At each of four guide shafts in a lifting vehicle, a 20 mm spigot rises through a steel carriage and an aluminium plate above it, and an M8 screw in the spigot's end clamps the stack with about 15 kN. This part surrounds the spigot and fills the 25 mm between the carriage's top and a 4 mm steel lug, 40 mm wide, that lies under the plate and passes the spigot's flatted end through a 17.5 x 22 mm opening with 3 mm corner radii; the four must agree in length, or the plate bends as it is tightened. The place is dry and lightly greasy, and 600 are needed a year.

A plain tube in compression is all that is needed. I make it from bright 11SMnPb30 bar, which cuts cleanly: drilled, parted off, then faced to 25 mm so that all four match.

The bore is 20.5 mm. It slides over the spigot without locating on it, so the fits in the carriage and plate alone decide where the shaft stands.

With 30 mm outside, the ring has 297 mm² left at its chamfered end faces. The lug's opening reaches past the bore and takes 48 mm² from the upper one. Fifteen kilonewtons on the 249 mm² that bear there is 60 MPa, far below yield, so the stack keeps its length and the screw its tension. The ring also stays within the 40 mm lug.

Both ends have 0.5 mm chamfers, inside and out, so no burr holds the faces apart. Zinc plating keeps rust off.

The part in build123d (millimetres):

```python
"""Spacer."""

from build123d import *

LEAD_IN = 0.5
LEDGE_T = 4
LIFT_PLATE_Z = 363
GEAR_T = 20
BEARING_TOP = 252
SLEEVE_FLANGE_T = 16
SLEEVE_SHOULDER_T = 4
GEAR_Z = BEARING_TOP + SLEEVE_SHOULDER_T + SLEEVE_FLANGE_T
NUT_FLANGE_T = 12
NUT_TOP = GEAR_Z + GEAR_T + NUT_FLANGE_T
COUPLING_H = 18
CARRIAGE_Z = NUT_TOP + COUPLING_H
CARRIAGE_T = 12
CARRIAGE_TOP = CARRIAGE_Z + CARRIAGE_T
SPIGOT_D = 20
SPACER_D, SPACER_L = 30, LIFT_PLATE_Z - LEDGE_T - CARRIAGE_TOP


def stepped(*steps, chamfer=LEAD_IN):
    """A turned outline (r, z) from steps (diameter, z from, z to), with both ends broken; a negative chamfer is a bore's."""
    points = [(d / 2, z) for d, *span in steps for z in span]
    (r0, z0), (r1, z1) = points[0], points[-1]
    return [(r0 - chamfer, z0), (r0, z0 + abs(chamfer)), *points[1:-1], (r1, z1 - abs(chamfer)), (r1 - chamfer, z1)]


def bored(*steps):
    return stepped(*steps, chamfer=-LEAD_IN)


SPACER_OUT, SPACER_IN = stepped((SPACER_D, 0, SPACER_L)), bored((SPIGOT_D + 0.5, 0, SPACER_L))


def section(outside, inside=None):
    """Half the section of a turned piece."""
    with BuildSketch(Plane.XZ) as half:
        Polygon(*outside, *(inside or [(0, outside[0][1]), (0, outside[-1][1])])[::-1], align=None)
    return half.sketch


with BuildPart() as spacer:
    revolve(section(SPACER_OUT, SPACER_IN), Axis.Z)

result = spacer.part
```
